- Covers a shallow round sample dish against falling dust, lets steam out, and carries the next dish on top.
- Measured from the bench and the common axis, the dish below has a straight wall 60.0 mm outside. Its round rim is 60.6 mm outside, with its crown at radius 29.4 mm, 13.0 mm up. The flame leaves waves of 0.1 to 0.3 mm in that crown, which let the steam out under the lid.
- The lid rests on that crown. It must turn freely and stay level wherever it is pushed sideways.
- The dish above stands on a flat 55 mm across.
- Size class: 6 to 10.5 mm high, 1 to 3 mm wider inside than the dish. Top no higher than 16 mm above the bench.
- Lifts off dry with 0.3 N; clear to look through.
- Squeezed across the skirt: 10 N daily, 50 N once.
- Sees -20 to 300 °C, steam at 121 °C and sudden cooling by 100 K.
- Formed diameters scatter by 1%; no grinding.
- Yearly need: 200,000.

Staying level is what shapes this part. The beaded skirt edge is 62.0 mm inside, so the lid can slide 1.0 mm before it meets the 60 mm wall. The crown then sits at radius 30.4 mm, and the ceiling must be flat that far.

The lid is blown, top face down, in borosilicate glass 3.3, which expands so little that sudden cooling by 100 K works out at no more than about 26 MPa. Blown glass wants an inside corner of at least one wall, here 1.2 mm. Flat, corner and wall add up to radius 32.8 mm, so the shoulder swells 0.3 mm beyond the 65 mm skirt. A split mould frees it.

The 1.2 mm wall gives a weight of 0.14 N. The 50 N squeeze is estimated at 42 MPa, near the limit and to be tested. The 1.8 mm flame-rounded bead guards the edge. At the worst scatter it still clears the dish's rim by 0.2 mm on the diameter.

CAD program (build123d, mm):

```python
"""Lid. Top face down, as it is blown."""

from build123d import *

BEAD_D = 1.8  # fire-polished, never ground; drawn level. It hangs clear of the bench: the waves in the dish's own rim are the vent
BLEND_R = 1.5  # where a bead or the shoulder runs into its wall
LID_D = 65  # dish 60 lid: 1 to 3 wider inside than the base
LID_H = 10.5  # dish 60 lid: 6 to 10.5 high
LID_WALL = 1.2  # skirt, shoulder and top
SHOULDER_R = 2.4  # blown hollow, so the flat ceiling reaches past the base's rim by all of the lid's side play
SWELL = 0.3  # of the shoulder beyond the skirt; it runs out gently to keep the blown wall even
LID_RIM_R = (LID_D - LID_WALL) / 2
LID_RIM_Z = LID_H - BEAD_D / 2


def corner(sketch, r, z):
    return sketch.vertices().sort_by_distance((r, z))[0]


r = LID_D / 2
flat_r = r + SWELL - SHOULDER_R
with BuildPart() as lid:
    with BuildSketch(Plane.XZ) as half:
        for inset, mode in (0, Mode.ADD), (LID_WALL, Mode.SUBTRACT):  # the outside, then the room within it
            Polygon((0, inset), (flat_r, inset), (r - inset, SHOULDER_R), (r - inset, LID_RIM_Z), (0, LID_RIM_Z),
                    align=None, mode=mode)
            with Locations((flat_r, SHOULDER_R)):
                Circle(SHOULDER_R - inset, mode=mode)
        with Locations((LID_RIM_R, LID_RIM_Z)):
            Circle(BEAD_D / 2)
        for side in r, r - LID_WALL:
            for neck in SHOULDER_R + LID_WALL, LID_H - BEAD_D:
                fillet(corner(half, side, neck), BLEND_R)
    revolve(axis=Axis.Z)

result = lid.part
```
